The base fixes a draw latch to a vehicle's cargo box and carries its lever. Datum: the lever's pivot axis, x rearward; heights from the mounting face.

- Pivot: 6 mm pin at height 24. The lever is 25.2 mm wide; side play under 1 mm.
- Closed stop: a 5 mm wire crossing at x 34.5, height 18.5. Its legs pass outside, 41 mm apart.
- Open stop: the lever's two front edges arrive level at height 2.28, x -5 to -18, with 3.8 kN.
- Catch the idle wire's crossbar, x -80 to -97.
- Lock eye on one side: x 51, height 26.3, for a padlock.
- M6 screws at x 22 and 46, adjustable 2 mm each way.
- M8 screw along x, 27.5 mm below the face, through a shimmed panel at x -18. No nut access. The face is open 20 mm wide, 12 mm back from the panel.
- Forward pull: 1,290 N.
- Outdoors, salt; 40,000 a year.

Pivot, two stops, an eye and three fixings in one piece, 40,000 times a year, point to a progressive die. I use 2.28 mm DC01, folded to a U and powder coated.

The cheeks stand 26.14 mm apart, which leaves the lever 0.94 mm before coating. Each has a V notch with a 2.6 mm radius, where the 5 mm wire seats: that is the closed stop. The floor's top, at 2.28 mm, is the open stop.

A 17 mm wide tab, bent down from the floor, goes through the opening and bears forward on the panel through shims. Its drawn collar gives 4.3 mm of full 7.4 mm bore behind a rounded mouth, so an M8 thread-forming screw needs no nut. Slots of 7 x 11 mm let the M6 screws move 2.5 mm either way.

At the nose a tongue rises at 45 degrees and slopes back down to the face, to catch the crossbar. Only one cheek rises to a lock eye, with a 12 mm hole and a 4.5 mm ring.

The model, in CadQuery:

```python
"""Base."""

from math import asin, atan2, cos, degrees, dist, radians, sin, sqrt, tan
import cadquery as cq

T = 2.28  # 13 gauge sheet
BASE_W, BASE_R = 30.7, 1.5
PIVOT_Z, PIVOT_HOLE = 24, 6.4
NOSE_X, NOSE_R, HEEL_X = -74, 12.5, 57.5
PEAK_Z, PEAK_R, ARM_SLOPE = 36.8, 10, 16.2
NOTCH_R = 2.6  # the wire seats here: the closed stop
EYE_R, EYE_HOLE, EYE_BLEND = 10.5, 12, 5  # a padlock's shackle goes through the eye and the lever's wall next to it
FAR_Z, FAR_R = 20, 1.5  # the far cheek has no eye and stays this low behind its notch
WINDOW_X0, WINDOW_X1, WINDOW_Z = -57.5, -11.5, 6.5
WINDOW_R0, WINDOW_R1 = 3.5, 1.5
FINGER_R = 2  # inside radius of the bends in tab and tongue
TAB_W, TAB_DROP, TAB_R, TAB_HOLE_DROP = 17, 36.5, 6.5, 27.5
COLLAR_BORE, COLLAR_H, COLLAR_R = 7.4, 3, 1
SLOTS_X, SLOT_L, SLOT_W = (22, 46), 11, 7  # for two M6 screws; the draw is set on these, with shims before the tab
TONGUE_W, TONGUE_R, TONGUE_BLEND, TONGUE_X = 11.5, 3, 2, -79
RAMP_L, RAMP_SLOPE, LIP_SLOPE = 8.5, 45, 32
CRANK = (34.5, -5.5)
LOCK = (51, 2.3)


def toward(point, length, angle):
    """The point that lies `length` from `point`, at `angle` from +x."""
    return point[0] + length * cos(radians(angle)), point[1] + length * sin(radians(angle))


def flank(seat, top, offset):
    """Slope of a notch's flank that passes `seat` and `top`, `offset` apart across it."""
    return degrees(atan2(top[1] - seat[1], abs(top[0] - seat[0])) + asin(offset / dist(seat, top)))


def round_corners(body, corners):
    """Rounds the body's edge along Y nearest to each (x, z) point, by that point's radius."""
    for (x, z), radius in corners:
        body = body.edges("|Y").edges(cq.selectors.NearestToPointSelector((x, 0, z))).fillet(radius)
    return body


def channel(width, radius, length, depth=60):
    """A U along X that stands on the origin and opens upward."""
    outer, inner = (
        cq.Workplane("XY", origin=(0, 0, inset))
        .box(length, width - 2 * inset, depth, centered=(True, True, False))
        .edges("|X and <Z")
        .fillet(radius + T - inset)
        for inset in (0, T)
    )
    return outer.cut(inner)


def cheek(near):
    """The base from the side, with its window, notch and pivot hole; the near cheek has the lock eye."""
    seat, eye = (CRANK[0], PIVOT_Z + CRANK[1]), (LOCK[0], PIVOT_Z + LOCK[1])
    nose = (NOSE_X, PEAK_Z + NOSE_X * tan(radians(ARM_SLOPE)))
    peak = (0, PEAK_Z)
    fall, rise = flank(seat, peak, NOTCH_R), flank(seat, eye, NOTCH_R + EYE_R)
    notch = toward(seat, NOTCH_R / cos(radians(fall + rise) / 2), (rise - fall) / 2 - 90)
    window = [(WINDOW_X0, 0), (WINDOW_X0, WINDOW_Z), (WINDOW_X1, WINDOW_Z), (WINDOW_X1, 0)]
    corners = [(nose, NOSE_R), (peak, PEAK_R), (notch, NOTCH_R), (window[1], WINDOW_R0), (window[2], WINDOW_R1)]

    profile = cq.Workplane("XZ").moveTo(HEEL_X, 0)
    if near:
        heel = (HEEL_X, eye[1] - sqrt(EYE_R**2 - (HEEL_X - eye[0]) ** 2))
        profile = profile.lineTo(*heel).threePointArc(toward(eye, EYE_R, 0), toward(eye, EYE_R, 90 + rise))
        corners.append((heel, EYE_BLEND))
    else:
        rear = [(HEEL_X, FAR_Z), toward(notch, (FAR_Z - notch[1]) / sin(radians(rise)), rise)]
        profile = profile.polyline(rear, includeCurrent=True)
        corners += [(corner, FAR_R) for corner in rear]
    profile = profile.polyline([notch, peak, nose, (NOSE_X, 0), *window], includeCurrent=True).close()
    profile = profile.moveTo(0, PIVOT_Z).circle(PIVOT_HOLE / 2)
    if near:
        profile = profile.moveTo(*eye).circle(EYE_HOLE / 2)
    return round_corners(profile.extrude(BASE_W if near else -BASE_W), corners)


def strip(line, width, radius):
    """Sheet bent along `line`, with the corners of its far end rounded by `radius`."""
    headings = [degrees(atan2(b[1] - a[1], b[0] - a[0])) for a, b in zip(line, line[1:])]
    lefts, rights, bends = [], [], []
    for point, before, after in zip(line, [headings[0], *headings], [*headings, headings[-1]]):
        offset = T / 2 / cos(radians(after - before) / 2)
        left = toward(point, offset, (before + after) / 2 + 90)
        right = toward(point, -offset, (before + after) / 2 + 90)
        lefts.append(left)
        rights.append(right)
        if before != after:
            inside, outside = (left, right) if sin(radians(after - before)) > 0 else (right, left)
            bends += [(inside, FINGER_R), (outside, FINGER_R + T)]
    body = cq.Workplane("XZ").polyline(lefts + rights[::-1]).close().extrude(width / 2, both=True)
    tip = cq.selectors.NearestToPointSelector((line[-1][0], 0, line[-1][1]))
    return round_corners(body, bends).faces(tip).edges("not |Y").fillet(radius)


TAB_X = WINDOW_X1 - FINGER_R - T / 2
TAB = [(WINDOW_X1 + T, T / 2), (TAB_X, T / 2), (TAB_X, -TAB_DROP)]  # starts inside the floor
CREST = toward((TONGUE_X, T / 2), RAMP_L, 180 - RAMP_SLOPE)
LIP_L = (CREST[1] - T / 2 * cos(radians(LIP_SLOPE))) / sin(radians(LIP_SLOPE))  # the tip bears on the mounting face
TONGUE = [(NOSE_X, T / 2), (TONGUE_X, T / 2), CREST, toward(CREST, LIP_L, 180 + LIP_SLOPE)]

# tab with its collar
collar = (
    cq.Workplane("YZ", origin=(TAB_X + T / 2, 0, -TAB_HOLE_DROP))
    .circle((COLLAR_BORE + T) / 2)
    .extrude(COLLAR_H)
)
bore = (
    cq.Workplane("YZ", origin=(TAB_X - T / 2, 0, -TAB_HOLE_DROP))
    .circle(COLLAR_BORE / 2)
    .extrude(T + COLLAR_H)
)
tab = (
    strip(TAB, TAB_W, TAB_R)
    .union(collar)
    .cut(bore)
    .edges(cq.selectors.NearestToPointSelector((TAB_X - T / 2, 0, -TAB_HOLE_DROP)))
    .fillet(COLLAR_R)
)

slots = cq.Workplane("XY").pushPoints([(x, 0) for x in SLOTS_X]).slot2D(SLOT_L, SLOT_W).extrude(T)

base = (
    cheek(True)
    .union(cheek(False))
    .intersect(channel(BASE_W, BASE_R, -2 * NOSE_X))
    .union(strip(TONGUE, TONGUE_W, TONGUE_R))
    .edges("|Z")
    .edges(cq.selectors.BoxSelector((NOSE_X - 1, -TONGUE_W, 0), (NOSE_X + 1, TONGUE_W, T)))
    .fillet(TONGUE_BLEND)
    .union(tab)
    .cut(slots)
)

result = base
```
